The shaft of a small robot reducer takes a toothed pulley, 300 a year. The shaft is 12 mm in diameter, stands 9.5 mm out from a 15.5 mm shoulder, and has a 4 x 4 x 8 mm key and an M4 thread in its end. From the shoulder, the middle of a 9 mm wide, 5 mm pitch round-tooth belt lies 8 mm out, and a cast cover's inside 17 mm out. A flanged 24-tooth motor pulley drives this one, which must turn 24/28 as fast, up to 4950 rpm. Torque peaks at 0.57 N·m. An 18 mm washer, 2 mm thick, and a low-headed screw hold it on.

The ratio fixes 28 teeth, so the pulley is 43.4 mm across. Its load is slight, 0.57 / 0.006 = 95 N at the key, and aluminium keeps it light for 4950 rpm. It is turned, grooved on the mill, broached for the key and anodised. A 15.5 mm hub 3 mm long touches the shaft's shoulder and holds the teeth clear of the reducer. The keyway reaches 7.8 mm from the axis and so slits this hub, 7.75 mm in radius, right through. That does no harm: in the toothed part alone, 3.5 mm of the key's straight flank, 1.5 mm high, bears with 95 / (3.5 x 1.5) = 18 MPa. The toothed part is 11 mm long and needs no flanges, as the motor's pulley has them. The bore is 10 mm deep on a 9.5 mm shaft, so the washer presses on the pulley and not on the shaft's end. A recess 20 mm across and 4 mm deep takes the washer and most of the screw's head. The pulley ends 14 mm from the shoulder, 3 mm short of the cover.

The part in FreeCAD (millimetres):

```python
"""J5 pulley, about the z axis: the shaft's shoulder is at z = 68.5, and the shaft's end is toward +z."""

import math

import FreeCAD as App
import Part
from FreeCAD import Vector

KEY_ROOM = {4: 1.8, 5: 2.3, 6: 2.8}  # DIN 6885: depth of the keyway in the hub
BELT_PITCH = 5
BELT_LINE = 0.57
GROOVE_W = 3.2
GROOVE_DEEP = 2.2
BELT_AT, PULLEY_W = 20.5, 12  # middle of each belt from its motor's flange
BEND_TEETH = 28


def pitch_r(teeth):
    return teeth * BELT_PITCH / (2 * math.pi)


PRONG_IN = 56
SHAFT_BEARING = (12, 24, 6)
SHAFT_BEARING_AT = 62.5
SHAFT_END = 78
KEY = (4, 8, 2.5)


def turned(steps):
    """A solid of revolution from its half section (diameter, level)."""
    points = [Vector(d / 2, 0, level) for d, level in steps]
    section = Part.Face(Part.makePolygon(points + points[:1]))
    return section.revolve(Vector(0, 0, 0), Vector(0, 0, 1), 360)


def block(x0, x1, y0, y1, z0, z1):
    return Part.makeBox(x1 - x0, y1 - y0, z1 - z0, Vector(x0, y0, z0))


def pulley_d(teeth):
    return round(2 * (pitch_r(teeth) - BELT_LINE), 2)


def cut_grooves(part, teeth, low, high):
    """Takes the grooves of an HTD 5M pulley from the part; one lies on +x."""
    r = GROOVE_W / 2
    x0 = pulley_d(teeth) / 2 - GROOVE_DEEP + r
    x1 = x0 + 4
    a, b = Vector(x0, r, low), Vector(x0, -r, low)
    c, d = Vector(x1, -r, low), Vector(x1, r, low)
    profile = Part.Wire([
        Part.Arc(a, Vector(x0 - r, 0, low), b).toShape(),
        Part.LineSegment(b, c).toShape(),
        Part.LineSegment(c, d).toShape(),
        Part.LineSegment(d, a).toShape(),
    ])
    groove = Part.Face(profile).extrude(Vector(0, 0, high - low))
    return part.cut([groove.rotated(Vector(0, 0, 0), Vector(0, 0, 1), k * 360 / teeth) for k in range(teeth)])


def keyway(bore, key, low, high):
    """The room of a DIN 6885 keyway in a hub, on +x."""
    return block(0, bore / 2 + KEY_ROOM[key], -key / 2, key / 2, low, high)


RING_SHOULDER = SHAFT_BEARING[0] + 3.5  # the hub's diameter, that of the shaft's shoulder
PULLEY_AT = SHAFT_BEARING_AT + SHAFT_BEARING[2]
WASHER_AT = SHAFT_END + 0.5
WASHER_D = 18
WRIST_TEETH_AT = (PULLEY_AT + 3, PRONG_IN + BELT_AT + PULLEY_W / 2)


def pulley_blank(teeth):
    edge = 0.3  # breaks the corners
    outer, bore, recess = pulley_d(teeth), SHAFT_BEARING[0], WASHER_D + 2
    low, high = WRIST_TEETH_AT
    outside = [
        (RING_SHOULDER - 2 * edge, PULLEY_AT),
        (RING_SHOULDER, PULLEY_AT + edge),
        (RING_SHOULDER, low),
        (outer - 2 * edge, low),
        (outer, low + edge),
        (outer, high - edge),
        (outer - 2 * edge, high),
    ]
    inside = [
        (bore + 2 * edge, PULLEY_AT),
        (bore, PULLEY_AT + edge),
        (bore, WASHER_AT - edge),
        (bore + 2 * edge, WASHER_AT),
        (recess, WASHER_AT),
        (recess, high - edge),
        (recess + 2 * edge, high),
    ]
    return turned(outside + inside[::-1])


teeth = BEND_TEETH

pulley = pulley_blank(teeth)
pulley = cut_grooves(pulley, teeth, *WRIST_TEETH_AT)
pulley = pulley.cut(keyway(SHAFT_BEARING[0], KEY[0], PULLEY_AT, WASHER_AT))

result = pulley.removeSplitter()
Part.show(result)
```
